- End stop on the lead screw of a motorised shin: it keeps the two halves from pulling apart at full length.
- Datum: the lower end face of the 10 mm screw, 8 mm in diameter inside a 1 mm chamfer, with an M4 thread 9.5 mm deep on its axis.
- A bronze nut comes down the screw and meets the stop. Its end face runs from 10.8 to 14.4 mm in diameter.
- All this happens in a tube of 25 mm bore, which ends 5 mm below the screw's end when the shin is short. Nothing may stand out of it.
- Load: up to 830 N if a limit switch fails.
- Must come off from below, so that the shin can be opened.
- PTFE grease, -10 to 50 °C; 100 a year.

The stop has to be wider than the screw, yet removable, so it is a separate disc held by one M4 countersunk screw. At 13.5 mm in diameter it overlaps the nut's face from 10.8 mm outwards: 830 / 51 mm² = 16 MPa, light for both metals. It also leaves 5.7 mm all round in the tube.

Thickness is 3 mm. The 90 degree countersink takes 2.2 mm of it, from 9 mm down to the 4.5 mm hole, and 0.8 mm of straight hole remains under the head. The screw's head is flush, so the whole stop ends 2 mm inside the tube.

When the nut runs against the stop, it drags the disc and the M4 screw the way that screw loosens: at a friction of 0.17, by up to 830 N x 0.17 x 6.1 mm = 0.86 N m. If the screw came out, it and the disc would lie loose in the tube, and only the shin's two guide keys would still hold the halves together: the tips of their M2 screws meet the end of the keys' grooves 0.5 mm past full length, the keys themselves 8 mm past it, with 12 mm of the nut still on the screw. Neither is made to be the stop. So the M4 screw's threads are degreased, and it goes in with removable thread locker.

Stainless 303 turns cleanly and does not rust under the grease. The piece is faced, drilled, countersunk and parted from bar in one setting.

The model, in FreeCAD:

```python
"""Stop washer. Its lower, countersunk face is at z = 0; its top, at z = 3, lies against the lead screw's end face."""

import FreeCAD as App
import Part
from FreeCAD import Vector

LEAD_COLLAR_D = 13.5


def half_section(points):
    """Half of a turned piece's section: radius and height."""
    corners = [Vector(r, 0, z) for r, z in points]
    return Part.Face(Part.makePolygon(corners + corners[:1]))


STOP_WASHER_T = 3

washer = half_section([
    (4.48, 0),
    (LEAD_COLLAR_D / 2 - 0.3, 0),
    (LEAD_COLLAR_D / 2, 0.3),
    (LEAD_COLLAR_D / 2, STOP_WASHER_T),
    (2.25, STOP_WASHER_T),
    (2.25, 2.23),
]).revolve(Vector(0, 0, 0), Vector(0, 0, 1), 360)

result = washer
Part.show(result)
```
